Fitters plug a laptop into a barn robot from below. The socket is smaller than the opening for it in the robot's floor; this part fills the difference and holds the socket.

- The floor is 3 mm aluminium. From outside it has a recess of 40.6 × 28.6 mm, 1.2 mm deep, and within it a through opening of 34.6 × 22.6 mm.
- The socket body is 28 × 9 mm. A flange of 32 × 12 mm at its inner end lies 10 mm behind its mouth.
- The mouth should lie 2 mm behind the floor's outer face, 4 mm off the opening's middle across its short side.
- Everything is bonded in with sealant and must keep out water jets.
- Load: plugging in and out by hand.
- The colour must match the floor, which is powder-coated. 150 a year.

This is a small stepped block with a slot, and 150 a year doesn't justify a mould. I have it laser-sintered in PA12, which is tough enough for plugging, then tumbled and sprayed with air-drying paint in the floor's colour. It can't be powder-coated with the floor: the powder cures at 160 to 200 °C, and PA12 melts at about 180 °C.

The face plate is 40 × 28 mm and 1.2 mm thick, so it lies flush in the recess with 0.3 mm all round for sealant. Behind it the body, 34 × 22 mm, goes through the opening. It is 12 mm high, which puts the socket's flange on its inner end and the mouth 2 mm behind the face.

The slot is 28.4 × 9.4 mm, 0.2 mm larger than the socket all round, and leaves walls of 2.3 mm or more. On its wide side a solid lump would remain. A pocket of 28 × 6 mm cores it out from inside, and a 3 mm floor keeps the outside closed.

The part in CadQuery (millimetres):

```python
"""Corner insert."""

import cadquery as cq

PLATE = 3
INSERT_FACE = (40, 28)
INSERT_BODY = (34, 22)
INSERT_T = 1.2
SOCKET_SIZE, SOCKET_OFF = (28, 9), -4

INSERT_R = 3.5
INSERT_H = 12

face = cq.Workplane("XY").rect(*INSERT_FACE).extrude(INSERT_T).edges("|Z").fillet(INSERT_R)
body = cq.Workplane("XY").rect(*INSERT_BODY).extrude(INSERT_H).edges("|Z").fillet(2)

socket = (
    cq.Workplane("XY")
    .center(0, SOCKET_OFF)
    .rect(SOCKET_SIZE[0] + 0.4, SOCKET_SIZE[1] + 0.4)
    .extrude(INSERT_H)
)

# cored out
core = (
    cq.Workplane("XY")
    .workplane(offset=PLATE)
    .center(0, 6)
    .rect(28, 6)
    .extrude(INSERT_H)
    .edges("|Z")
    .fillet(1)
)

result = face.union(body).cut(socket).cut(core)
```
